A fire nozzle's body must pass 100 L/s at 1 MPa (discharge coefficient 0.8) and bear 1.6 MPa; distances are forward from the shoulder of the pipe it fits. The pipe's spigot is 99.86 mm in diameter and 28 mm long, with eight dimples for M8 screws at 12 mm, 45° apart. A disc, 99.8 mm across and 8 mm thick with an 86 mm waterway, sits against the spigot's end and is pushed forward with 12.6 kN; it carries a 110 mm baffle whose rear face is at 191 mm. A sleeve slides back 30 mm over the body, bored 122 mm behind and 142 mm in front of a step that starts at 168 mm, and water must not push it. Its actuator is held by an M6 screw at 42 mm, midway between two dimples' angles. Wet, dirty water; 30 a year.

The ring between lip and baffle sets the flow: 0.1 / (0.8 × 44.7) = 2,800 mm², or 9 mm at a 100 mm lip. The body therefore ends at 182 mm.

It is turned from 6061-T6 and anodised: light at the barrel's end, and safe in water. A 100 mm bore takes spigot and disc, and a groove in it holds the O-ring that seals on the spigot. Where it narrows to 86 mm, the shoulder carries the disc's 12.6 kN on 1,860 mm², 7 MPa.

Eight M8 screws go through an 8 mm wall into the dimples and hold 1.6 kN each in shear. The outside is 121.6 mm, for the sleeve to slide on. A 12 mm lip with an O-ring fills the sleeve's 142 mm bore, so the water has no step to push on.

The part in CadQuery (millimetres):

```python
"""Nozzle body. Z points forward, and the shoulder of the pipe that it fits lies at z = 216."""

import math
import cadquery as cq

PITCH = {3: 0.5, 4: 0.7, 5: 0.8, 6: 1, 8: 1.25, 10: 1.5, 12: 1.75, 16: 2}
WET_PLAY = 0.14
RUN_PLAY = 0.4
SWIVEL_D = 100
WATERWAY = 86
NOZZLE_SCREWS = range(15, 375, 45)
OUTLET, OUTLET_L, NOZZLE_D, NOZZLE_LIP, LIP_D, LIP_T = 208, 28, 122, 398, 142, 12  # along the barrel
SPIDER_T = 8
ACTUATOR_ANGLE = 217.5
ACTUATOR_EYES = (258, 420)
UP = (0, 0, 1)


def sin(angle):
    return math.sin(math.radians(angle))


def cos(angle):
    return math.cos(math.radians(angle))


def spin(*outline):
    """Revolves corners (diameter, z) about Z. A third number is the chamfer of that corner."""
    points = []
    for k, (d, z, *edge) in enumerate(outline):
        here = cq.Vector(d / 2, z)
        neighbours = [cq.Vector(o[0] / 2, o[1]) for o in (outline[k - 1], outline[(k + 1) % len(outline)])]
        points += [here + (n - here).normalized() * edge[0] for n in neighbours] if edge else [here]
    return cq.Workplane("XZ").polyline([(p.x, p.y) for p in points]).close().revolve(360, (0, 0), (0, 1))


def bore(part, d, places, depth):
    """Holes that go in at each place, against its Z."""
    for place in places:
        part = part.cut(cq.Workplane(place).circle(d / 2).extrude(-depth))
    return part


def tapped(part, size, places, depth):
    """Blind threads, with the tap drill's run-out under them."""
    part = bore(part, size, places, depth)
    return bore(part, size - PITCH[size], places, depth + 2 * PITCH[size])


def round_about(d, z, angles):
    """Places on a cylinder about Z that look outward."""
    return [cq.Plane((d / 2 * cos(a), d / 2 * sin(a), z), UP, (cos(a), sin(a), 0)) for a in angles]


def seal_groove(d, z, play=WET_PLAY):
    """For a 3 mm O-ring in a shaft of diameter d, centred on z, listed upward."""
    return [(d - play, z - 2), (d - 4.7, z - 2), (d - 4.7, z + 2), (d - play, z + 2)]


NOZZLE_BACK = OUTLET + 8
SPIDER_Z = NOZZLE_BACK + OUTLET_L

seal = SPIDER_Z - 6
body = spin(
    (SWIVEL_D, NOZZLE_BACK, 1.5), (116, NOZZLE_BACK, 1), (116, SPIDER_Z), (NOZZLE_D - RUN_PLAY, SPIDER_Z + 3), (NOZZLE_D - RUN_PLAY, NOZZLE_LIP - LIP_T),
    (LIP_D - WET_PLAY, NOZZLE_LIP - LIP_T, 1), *seal_groove(LIP_D, NOZZLE_LIP - LIP_T / 2), (LIP_D - WET_PLAY, NOZZLE_LIP, 1),
    (100, NOZZLE_LIP), (WATERWAY, NOZZLE_LIP - 20), (WATERWAY, SPIDER_Z + SPIDER_T), (SWIVEL_D, SPIDER_Z + SPIDER_T),
    (SWIVEL_D, seal + 2), (SWIVEL_D + 4.7, seal + 2), (SWIVEL_D + 4.7, seal - 2), (SWIVEL_D, seal - 2))
body = bore(body, 8, round_about(116, OUTLET + 20, NOZZLE_SCREWS), 10)  # M8
body = tapped(body, 6, round_about(NOZZLE_D, ACTUATOR_EYES[0], (ACTUATOR_ANGLE,)), 12)

result = body
```
